Two plastic shells close the space between a robot forearm's side plates and keep fingers off the cables. Design one shell, from its plate to the mid-plane. Datum: the wrist tilt axis; x toward the elbow, z out from the mid-plane.

- Plate's inner face: z = 25.75, stepping to z = 14 between x = 33 and 52.5. Its edge tapers at 10° from a 29 mm radius round the axis to y = ±18.
- A Ø56 actuator sits at x = 0, a Ø33 spacer at x = 185.
- M3 screws come through the plate at (25.5, ±21) and (169, ±14).
- Cable clips on the upper edge: 2.9 mm thread-forming screws at x = 97 and 156.5, z = 10.5.
- Stay within 3 mm of the plate's edge.
- A 4.5 mm cable runs inside. Knocks, no structural load.
- 800 a year.

At 800 a year a mould pays, and ABS takes the knocks. The shell is symmetrical about y = 0, so one mould serves both sides of the forearm.

It is a channel with 1.8 mm walls, 1.5 mm where the floor slopes, with 0.75° of draft inside, and a 1 mm radius inside between floor and walls. It lies against the plate, follows its step and stops 0.15 mm short of the mid-plane, so two shells meet without forcing the plates apart. It starts 15 mm from the tilt axis and is cut back round the actuator. A round opening clears the spacer by 0.25 mm.

Threads cut in ABS would wear with repeated service, so the M3 screws enter steel nuts in slots that open on the upper and lower faces. Low pads give the nuts near the actuator and the elbow more cover. Bosses inside hold Ø2.3 pilot holes for the clip screws.

Two slides form the slots and pilots, and a shallow V groove across each edge at x = 65. The outer walls have no draft, so each slide must also form the whole of its upper or lower face, with half of the round end.

The part in CadQuery (millimetres):

```python
"""Forearm cover."""

from math import cos, radians, sin, sqrt, tan
import cadquery as cq

FOREARM = 245
CRANK = 60
CLEAR = 3.4
LARGE_R = 28.5
SMALL_L = 44.5
IDLER_T = 7
SMALL_HALF = (SMALL_L + IDLER_T) / 2
LINK_HALF = 14
LINK_H = 18
YOKE_R = 29
TAPER = 10
JOG_R = 6
FORE_JOG = (33, 52.5)
NODE = FOREARM - CRANK
NODE_R = 20
SPACER_D = 33
WEB_PLAY = 0.25
FORE_SCREWS = [(25.5, 21, SMALL_HALF), (169, 14, LINK_HALF)]
COVER_WALL, COVER_START, SEAM, DRAFT = 1.8, 15, 0.15, 0.75  # walls
COVER_FILLET = 1  # inside, between floor and walls
NUT_AF, NUT_H, NUT_UNDER, PAD_H = 5.5, 2.4, 2.4, 0.6
CLIP_PITCH = 21
PILOT_D = 2.3
PILOT_DEEP = 3.5  # in diameters
FORE_CLIPS = (97, 156.5)
FORE_SEAM = 65


def polar(r, angle):
    return r * cos(radians(angle)), r * sin(radians(angle))


def rounded(width, height, r):
    """A rectangle with its corners rounded."""
    return cq.Sketch().rect(width, height).vertices().fillet(r)


def link_outline():
    """Side view of the link: round the actuator, tapering to the beam, and round the node."""
    tangent = polar(YOKE_R, 90 - TAPER)
    waist = tangent[0] + (tangent[1] - LINK_H) / tan(radians(TAPER))
    neck = NODE - sqrt(NODE_R**2 - LINK_H**2)
    return (
        cq.Workplane("XY")
        .moveTo(*tangent)
        .threePointArc((-YOKE_R, 0), (tangent[0], -tangent[1]))
        .lineTo(waist, -LINK_H)
        .lineTo(neck, -LINK_H)
        .threePointArc((NODE + NODE_R, 0), (neck, LINK_H))
        .lineTo(waist, LINK_H)
        .close()
    )


def under_jog(jog, high, low, end):
    """All that lies inside a face which steps from high to low between the two places of jog."""
    return (
        cq.Workplane("XZ")
        .polyline([(-40, high), (jog[0], high), (jog[1], low), (end + 40, low), (end + 40, -5), (-40, -5)])
        .close()
        .extrude(40, both=True)
        .edges("|Y")
        .filter(lambda e: 0 < e.Center().x < end)
        .fillet(JOG_R)
    )


def edge_place(x, z, side):
    """A place on a link's upper (1) or lower (-1) face, with X along the link and Z out of the face."""
    slope = (YOKE_R - x * sin(radians(TAPER))) / cos(radians(TAPER))
    y, lean = (slope, TAPER) if slope > LINK_H + 1 else (LINK_H, 0)
    return cq.Plane(
        origin=(x, side * y, z),
        xDir=(*polar(1, -side * lean), 0),
        normal=(*polar(1, side * (90 - lean)), 0),
    )


wide = SMALL_HALF
end = NODE + NODE_R + 1
clip_z = CLIP_PITCH / 2
lean = tan(radians(DRAFT)) * wide

# the room inside the cover
room = (
    link_outline()
    .offset2D(-COVER_WALL, "intersection")
    .extrude(wide, taper=DRAFT)
    .intersect(under_jog(FORE_JOG, wide - COVER_WALL, LINK_HALF - COVER_WALL, end))
)
room = (
    room.faces()
    .filter(lambda f: f.normalAt().z > 0.5)
    .edges("not |Y")
    .fillet(COVER_FILLET)
)
for side in (1, -1):
    for x, y, z in FORE_SCREWS:
        post = cq.Workplane("XY", origin=(x, side * y, z)).placeSketch(rounded(9.6, 9.6, 2))
        room = room.cut(post.extrude(-7, taper=DRAFT))
    for x in FORE_CLIPS:
        block = cq.Workplane("XY", origin=(x, side * LINK_H, wide)).placeSketch(
            rounded(2.5 * PILOT_D, 2 * PILOT_DEEP * PILOT_D, 1.5)
        )
        room = room.cut(block.extrude(clip_z - 1.2 * PILOT_D - wide, taper=DRAFT))

# a moulded channel, with pads around the nut slots
cover = link_outline().extrude(wide)
for x, _, z in FORE_SCREWS:
    for side in (1, -1):
        for face in rounded(11, 6, 1.5):
            face = face.moved(cq.Location(edge_place(x, z - 3.6, side)))
            face = face.translate(cq.Vector(0, -PAD_H, 0))
            pad = cq.Solid.extrudeLinear(face, cq.Vector(0, 2 * PAD_H, 0))
            cover = cover.union(cq.Workplane(obj=pad))

ends = (
    cq.Workplane("XZ")
    .polyline([(COVER_START + lean, SEAM), (end - lean, SEAM), (end, wide + 1), (COVER_START, wide + 1)])
    .close()
    .extrude(40, both=True)
)
cover = (
    cover.intersect(under_jog(FORE_JOG, wide, LINK_HALF, end))
    .cut(room)
    .intersect(ends)
    .cut(cq.Workplane(obj=cq.Solid.makeCone(LARGE_R + 0.2 + lean, LARGE_R + 0.2, wide)))
)

# nut slots, screw holes, and pilot holes for thread-forming screws
half = NUT_AF / 2 + 0.1
nest = [(0, -3.3), (half, -1.65), (half + 0.15, 9), (-half - 0.15, 9), (-half, -1.65)]
for side in (1, -1):
    for x, y, z in FORE_SCREWS:
        slot = (
            cq.Workplane("XY", origin=(0, 0, z - NUT_UNDER))
            .polyline([(x + u, side * (y + v)) for u, v in nest])
            .close()
            .extrude(-(NUT_H + 0.3))
        )
        screw = cq.Workplane("XY", origin=(x, side * y, z)).circle(CLEAR / 2).extrude(-7)
        cover = cover.cut(slot).cut(screw)
    for x in FORE_CLIPS:
        pilot = (
            cq.Workplane(edge_place(x, clip_z, side))
            .workplane(offset=1)
            .circle(PILOT_D / 2)
            .extrude(-(PILOT_DEEP * PILOT_D + 1))
        )
        cover = cover.cut(pilot)

# room for the spacer at the node
spacer_r = SPACER_D / 2 + WEB_PLAY
spacer = cq.Solid.makeCone(
    spacer_r + tan(radians(DRAFT)) * LINK_HALF, spacer_r, LINK_HALF, pnt=cq.Vector(NODE, 0, 0)
)
cover = cover.cut(cq.Workplane(obj=spacer))

# seams
for side in (1, -1):
    seam = (
        cq.Workplane("XY")
        .polyline([
            (FORE_SEAM, side * (LINK_H - 0.4)),
            (FORE_SEAM - 0.8, side * (LINK_H + 0.4)),
            (FORE_SEAM + 0.8, side * (LINK_H + 0.4)),
        ])
        .close()
        .extrude(SMALL_HALF)
    )
    cover = cover.cut(seam)

result = cover
```
